- The end of a levelling strap hangs from a vertical M5 stud. This piece holds the stud to a steel frame, so that two nuts can raise or lower it.
- Datum: the frame's flat face. Two M5 threads lie in it, 18 mm apart and level with each other.
- The stud stands midway between them, with its axis 6.5 mm off the face. It must pass freely. The nuts, 8 mm across flats, bear above and below.
- Load: 100 N downward in normal use, 600 N if the lifted rail snags.
- Another strand of the strap runs 48 mm off the face; stay within 40 mm.
- Needed: 300 a year. Indoor, linty.

All this piece does is cross one hole with two others, so it is a length of flat 6061 bar, sawn and drilled in a jig: 30 mm wide, 20 high and 12 deep. The four edges that run back to the frame are then filed to a 2 mm radius.

The two screw holes are 5.5 mm and run straight through to the frame. The stud's hole is also 5.5 mm and plain, because the nuts do the adjusting. It passes between the screws with 3.5 mm of metal on each side. The 12 mm depth leaves 2.75 mm in front of the stud and 3.75 mm behind it.

Under 600 N the stud pulls 6.5 mm off the frame, which makes 3.9 N m. The bracket tips about its lower edge, 10 mm below the screws, so each screw sees about 200 N. That is little for an M5.

The top and bottom faces are flat and parallel, so that both nuts seat squarely.

The part in CadQuery (millimetres):

```python
"""Strap bracket. z = 0 on the frame's face and runs outward; y is up, along the stud."""

import cadquery as cq

CLEAR = {3: 3.4, 4: 4.5, 5: 5.5, 6: 6.6, 8: 9, 10: 11}
TABLE_W = 2600
EDGE = TABLE_W / 2
CLAMP_T = 6
CLAMP_BEND = 10
WEB_X = EDGE + CLAMP_BEND
FRAME_X = WEB_X + CLAMP_T
COLUMN_X = 1346
ROLLER_D = 36
ANCHOR_W = 30
ANCHOR_H = 20
ANCHOR_R = 2
ANCHOR_BOLT = 9
FAR_ANCHOR_L = COLUMN_X - ROLLER_D / 2 - FRAME_X
LEVEL_STUD_OUT = 6.5
SIDES = (-1, 1)


def anchor_block(length, hole):
    return (
        cq.Workplane("XY")
        .box(ANCHOR_W, ANCHOR_H, length, centered=(True, True, False))
        .edges("|Z")
        .fillet(ANCHOR_R)
        .faces(">Z")
        .workplane(origin=(0, 0, 0))
        .pushPoints([(s * ANCHOR_BOLT, 0) for s in SIDES])
        .hole(hole)
    )


result = (
    anchor_block(FAR_ANCHOR_L, CLEAR[5])
    .faces("<Y")
    .workplane(origin=(0, 0, LEVEL_STUD_OUT))
    .hole(CLEAR[5])
)
```
